The last gear in a small greased gearbox drives a pool cleaner's wheel. Heights run from the motor's mounting face. It meshes at 21 mm centres with a 12-tooth pinion of module 1, shifted +0.3, that spans heights 14 to 22, and must give 2.5:1. It passes on 0.85 N m in normal running and 1.25 N m for moments when a wheel jams. The steel output shaft is 8 mm, with a flat 3 mm from its axis, and is pushed in from above until it stops at height 7.5; the flat ends at 22.5. Below, the case has a bearing bore of 11.4 mm from height 2.5 to 8. The lid's thrust face is at 22.65. Two per machine make 80,000 a year.

Ratio and centres call for 30 teeth of module 1, shifted -0.3 to suit the pinion. I mould it in acetal, which slides well in the case's bore and is strong at the tooth root. The roots are fully rounded.

The teeth are 8 mm wide and meet the pinion over 7.5. In a jam, 1.25 N m at 15 mm is 83 N. At the root that gives 6 x 83 x 1.75 / (7.5 x 1.58²) = 47 MPa, fine for moments but not for long stalls. Normal running gives 32 MPa.

The wheel is cored from below to a 2.4 mm web and a 2 mm rim, so it cools evenly and stays round. A hub of about 11 mm reaches down into the case as a journal.

The D-shaped bore is true to size for its lowest 2.9 mm and drafted above. Three straight crush ribs fill the draft, so the pressed-in shaft stands square. A smaller 5 mm hole below leaves the step on which the shaft stops.

The part in FreeCAD (millimetres):

```python
"""Output gear."""

import FreeCAD as App
import Part
from FreeCAD import Vector
from math import acos, cos, degrees, pi, radians, sin, sqrt, tan

DRAFT, SLIGHT, LAND = 1, 0.6, 2.9  # degrees on walls and in bores, and the length of a seat that has none
SHIFT = 0.3
DEDENDUM, ROOT_ROUND = 1.35, 0.6  # times the module, for all gears; the last is the height of the full-round roots
STAGES = [(1, 12, 30), (0.8, 12, 36), (0.6, 12, 48)]
BOX_X = 87.5
BOX_FLOOR = 2.5
PLANES = (3, 8.5, 14.5, 22.5)  # where the three gear planes begin, and the last ends
SHAFT_D = 8
SHAFT_X = 95
SHAFT_FLAT = 3
FLAT_L = 15

O, Z = Vector(0, 0, 0), Vector(0, 0, 1)


def lean(rise, angle=DRAFT):
    return rise * tan(radians(angle))


def sketch(points):
    return Part.Face(Part.makePolygon([*points, points[0]]))


def post(at, way, length, d, draft):
    """A round boss or hole that narrows by the draft as it leaves its root."""
    return Part.makeCone(d / 2, d / 2 - lean(length, draft), length, at, way)


def turned(profile):
    """A profile (r, z) revolved about z."""
    return sketch([Vector(r, 0, z) for r, z in profile]).revolve(O, Z, 360)


def d_hole(r, flat, mouth, floor):
    """A bore with a flat toward +x: true to size at its floor, and drafted from there."""
    land = floor + LAND
    grow = lean(mouth - land, SLIGHT)
    corners = [(flat, floor), (flat, land), (flat + grow, mouth), (r + 1, mouth), (r + 1, floor)]
    key = sketch([Vector(x, r + 1, z) for x, z in corners]).extrude(Vector(0, -2 * r - 2, 0))
    return turned([(0, floor), (r, floor), (r, land), (r + grow, mouth), (0, mouth)]).cut(key)


def gear(z, module, teeth, shift):
    """Involute teeth of 20 degrees with full-round roots and a tooth toward +x."""
    pitch, play = module * teeth / 2, 0.1 * module
    base = pitch * cos(radians(20))
    tip, root = pitch + module * (shift + 1), pitch + module * (shift - DEDENDUM)
    inner = root + module * ROOT_ROUND

    def involute(r):
        return sqrt(max(r * r / base ** 2 - 1, 0)) - acos(min(base / r, 1))

    def half(r):
        thickness = module * (pi / 2 + 2 * shift * tan(radians(20))) - play
        return degrees(thickness / (2 * pitch) + involute(pitch) - involute(r))

    def at(r, angle):
        return Vector(r * cos(radians(angle)), r * sin(radians(angle)), z)

    radii, edges = (inner, (max(inner, base) + 2 * pitch + tip) / 4, tip), []
    for k in range(teeth):
        middle = 360 * k / teeth
        up = [at(r, middle - half(r)) for r in radii]
        down = [at(r, middle + half(r)) for r in radii]
        following = at(inner, middle + 360 / teeth - half(inner))
        edges += [
            Part.Arc(*up).toShape(),
            Part.LineSegment(up[-1], down[-1]).toShape(),
            Part.Arc(*down[::-1]).toShape(),
            Part.Arc(down[0], at(root, middle + 180 / teeth), following).toShape(),
        ]
    return Part.Face(Part.Wire(edges))


def cored_wheel(module, teeth, z0, z1, hub):
    """A gear wheel's teeth, rim and web."""
    rim = module * (teeth / 2 - SHIFT - DEDENDUM) - 2
    pocket = turned([(hub, z0 - 1), (rim, z0 - 1), (rim - 0.2, z1 - 2.4), (hub + 0.2, z1 - 2.4)])
    return gear(z0, module, teeth, -SHIFT).extrude(Z * (z1 - z0)).cut(pocket)


module, _, teeth = STAGES[0]
wheel = cored_wheel(module, teeth, PLANES[2], PLANES[3], SHAFT_D / 2 + 2)
wheel = wheel.fuse(post(Vector(0, 0, PLANES[2] + 1), -Z, PLANES[2] + 0.85 - BOX_FLOOR, SHAFT_D + 3.25, SLIGHT))
wheel = wheel.cut(d_hole(SHAFT_D / 2 - 0.04, SHAFT_FLAT, PLANES[3], SHAFT_X - BOX_X))
wheel = wheel.cut(post(O, Z, 10, 5, DRAFT))
wheel = wheel.cut(post(Vector(0, 0, PLANES[3]), -Z, 0.5, SHAFT_D + 1.1, 45))
# three crush ribs without draft hold the shaft square
crush = Part.makeBox(0.55, 1.2, FLAT_L - 1, Vector(SHAFT_D / 2 - 0.05, -0.6, SHAFT_X - BOX_X))
wheel = wheel.fuse([crush.rotated(O, Z, angle) for angle in (60, 180, 300)])

result = wheel.removeSplitter()
Part.show(result)
```
